The robot's waist must turn ±180° and then hit something solid. The idea is a loose pin in the base that a lug on the turning frame pushes over, to one side or the other, until it jams.

Heights are from the pin's pivot, a 16 mm dowel that points at the waist axis, 308 mm away. The base casting will have a pocket round your pin, open below, with 0.8 mm play fore and aft. Its flanks lean 28° either way and support the pin up to a height of 70. The lug's foot is at 139, with a corner radius of 12. The frame's drum passes 28 mm inboard of the pivot, and the deck is 243 above it.

At the motor's peak, 11,000 N m, the lug pushes with 36 kN sideways. The pin must fall over freely in dust. One per robot, 1,000 a year.

A plain round bar does this, with nothing to jam and a shape that tips equally well both ways. At 40 mm diameter it clears the drum by 8.

Tipped 28°, the pin meets the lug 154 mm along its length and leans on the pocket's lip at 90. The lug's 36 kN becomes 40 kN square to the pin, so it bends with 40.4 × 0.064 = 2.6 kN m. On 40 mm that is about 410 MPa, which mild steel would not survive and heat-treated 42CrMo4 does. A hit at full speed still has to be tested.

The pin reaches 185 above the pivot, so about 30 mm stand beyond the contact, and upright it stays well below the deck. A 24 mm tail leaves metal round the cross hole. That hole is 16.5, loose on the dowel so that dust doesn't bind it. It lies where the bending is nil. The ends are chamfered 3 and 4 mm.

The part in build123d (millimetres):

```python
"""Stop pin."""

import math
from types import SimpleNamespace as Sizes
from build123d import *

DRAFT = 1.5
LEAD_IN = 0.8
DRILL_POINT = 140


def polar(r, angle):
    return r * math.cos(math.radians(angle)), r * math.sin(math.radians(angle))


def side(y, x=0, z=0, way=None):
    """A face square to y, which looks away from the middle unless told."""
    return Plane((x, y, z), x_dir=(1, 0, 0), z_dir=(0, way or math.copysign(1, y), 0))


MIDDLE = [(0, 0)]
STOP_D = 40
STOP_L = 185
STOP_PIVOT = 16


def outline(*corners):
    """The face inside corners (x, y), or (x, y, r) where a corner is rounded."""
    points, bends = [Vector(*c[:2]) for c in corners], []
    for k, corner in enumerate(corners):
        here = points[k]
        if len(corner) == 2:
            bends.append([here])
            continue
        back, on = (points[k - 1] - here).normalized(), (points[(k + 1) % len(points)] - here).normalized()
        half, r = math.acos(back.dot(on)) / 2, corner[2]
        bends.append([here + back * (r / math.tan(half)), here + (back + on).normalized() * (r / math.sin(half) - r), here + on * (r / math.tan(half))])
    edges = []
    for bend, after in zip(bends, bends[1:] + bends[:1]):
        edges += [Edge.make_three_point_arc(*bend)] if len(bend) > 1 else []
        edges.append(Edge.make_line(bend[-1], after[0]))
    face = Face(Wire(edges))
    return face if face.normal_at().Z > 0 else -face


def oblong(x0, x1, y0, y1, r=0):
    return outline(*[(x, y, r) if r else (x, y) for x, y in ((x0, y0), (x1, y0), (x1, y1), (x0, y1))])


def curved_slot(r, width, start, end):
    """A slot with round ends that lies outside the radius r, anticlockwise between two angles."""
    outer, inner = ([polar(radius, angle) for angle in (start, (start + end) / 2, end)] for radius in (r + width, r))
    tips = [Vector(polar(r + width / 2, angle)) + Vector(polar(width / 2, angle + turn)) for angle, turn in ((start, -90), (end, 90))]
    return Face(Wire([Edge.make_three_point_arc(*arc) for arc in (outer, (outer[2], tips[1], inner[2]), inner[::-1], (inner[0], tips[0], outer[0]))]))


def slab(face, start, end, edge=0, draft=DRAFT, view=Plane.XY):
    """A face drawn from start to end along the view's normal, with draft and a rounded far edge."""
    way = view.z_dir * math.copysign(1, end - start)
    base = view.offset(start) * (face if end > start else -face)
    solid = Solid.extrude_taper(base, way * abs(end - start), draft) if draft else Solid.extrude(base, way * abs(end - start))
    return solid.fillet(edge, solid.faces().sort_by(Axis((0, 0, 0), way))[-1].edges()) if edge else solid


def prism(face, start, end, view=Plane.XY):
    return slab(face, start, end, 0, 0, view)


def spun(corners, plane=Plane.XY):
    """A half section (r, z) turned about the plane's normal."""
    return plane * Solid.revolve(Plane.XZ * outline(*corners), 360, Axis.Z)


def holes(plane, spots, d, depth, above=0, flat=False, ream=False, point=DRILL_POINT):
    return Sizes(kind="hole", plane=plane, spots=spots, d=d, depth=depth, above=above, flat=flat or d > 25, ream=ream, thread=0, point=point)


def cutter(cut):
    """The metal that one feature takes away, about its own middle."""
    if cut.kind == "pad":
        w, h = cut.size
        return prism(oblong(-w / 2, w / 2, -h / 2, h / 2, cut.r), -cut.depth, cut.above)
    if cut.kind == "rim":
        return prism(curved_slot(cut.r, cut.d, *cut.angles), -cut.depth, cut.above)
    r = cut.d / 2
    if cut.kind == "seat":
        hub = cut.island / 2
        mouth = [(r, -LEAD_IN), (r + LEAD_IN, 0), (r + LEAD_IN, cut.above)] if cut.fit and not hub else [(r, cut.above)]
        points = [(hub, -cut.depth), (r, -cut.depth), *mouth, (hub, cut.above)]
    else:
        point = 0 if cut.flat else r / math.tan(math.radians(cut.point / 2))
        mouth = [(r, -cut.length), (cut.thread / 2, -cut.length), (cut.thread / 2, cut.above)] if cut.thread else [(r, cut.above)]
        points = [(0, -cut.depth - point), (r, -cut.depth), *mouth, (0, cut.above)]
    return spun(list(dict.fromkeys(points)))


def machine(cuts):
    """Takes the features from the part that is being built, one after the other."""
    for cut in cuts:
        tool = cutter(cut)
        add([cut.plane.location * Pos(*spot) * tool for spot in cut.spots], mode=Mode.SUBTRACT)


def half_section(*corners):
    """Corners (r, z), or (r, z, c) with a chamfer."""
    points = []
    for k, corner in enumerate(corners):
        here = Vector(*corner[:2])
        ends = [here + (Vector(*corners[j % len(corners)][:2]) - here).normalized() * corner[2] for j in (k - 1, k + 1)] if len(corner) > 2 else [here]
        points += [(round(p.X, 4), round(p.Y, 4)) for p in ends]
    return points


def turning(*corners, threads=(), axial=(), cuts=()):
    """A piece for the lathe: its half section, its threads, the holes on its axis, and what the mill does after."""
    return Sizes(section=half_section(*corners), threads=list(threads), axial=list(axial), cuts=list(cuts))


STOP_PIN = turning((0, -24), (STOP_D / 2, -24, 4), (STOP_D / 2, STOP_L, 3), (0, STOP_L), cuts=[holes(side(STOP_D / 2), MIDDLE, STOP_PIVOT + 0.5, STOP_D + 1)])
piece = STOP_PIN

with BuildPart() as part:
    revolve(Plane.XZ * outline(*piece.section), Axis.Z)
    machine(piece.axial + piece.cuts)

result = part.part
```
